- Job: holds two motor drivers, 420 g each, on the floor of a tracked robot's hull.
- Drivers: 100 mm long and 76 wide, side by side, with their middles 66 mm either side of the hull's centreline. Each has two ears 3 mm thick, with screw holes 57 mm either side of its own middle, on one line across the hull. M4 × 8 screws hold them.
- Floor: mild steel, 3 mm thick and 340 mm wide inside. It must stay watertight, so no screw may pierce it.
- Loads: jolts from driving over roots.
- Damp hull; the drivers must be replaceable from above.
- 20 a year.

The floor can't be drilled, so the threads need metal of their own above it. I weld a flat bar of S235 to the floor, the same steel, and tap it.

An M4 × 8 screw passes 3 mm of ear and reaches 5 mm further. A 4.76 mm plate would let its tip touch the floor before the head is tight, so I take 6.35 mm.

The four holes lie on one line at 9 and 123 mm either side of the middle. A bar of 280 × 40 mm leaves 17 mm beyond the end holes, fits the 340 mm floor, and has room along its edges for the welds. The drivers overhang it, which does no harm.

It is laser cut with 3 mm corners, and the threads are tapped in a jig. They are masked when the hull is coated.

The part in CadQuery (millimetres):

```python
"""Driver plate. Welded in, so that no screw goes through the floor."""

import cadquery as cq

PLATE = 6.35
DRIVER_PLATE = (280, 40)
DRIVER = (100, 76, 40)
DRIVER_AT = (66, -110)
EAR = 7
DRIVER_HOLES = [(side * DRIVER_AT[0] + way * (DRIVER[0] / 2 + EAR), 0) for side in (-1, 1) for way in (-1, 1)]
size = DRIVER_PLATE
thickness = PLATE
holes = DRIVER_HOLES
d = 4

result = (
    cq.Workplane("XY")
    .box(*size, thickness, centered=(True, True, False))
    .edges("|Z")
    .fillet(3)
    .workplane(origin=(0, 0, 0))
    .pushPoints(holes)
    .circle(d / 2)
    .cutThruAll()
)
```
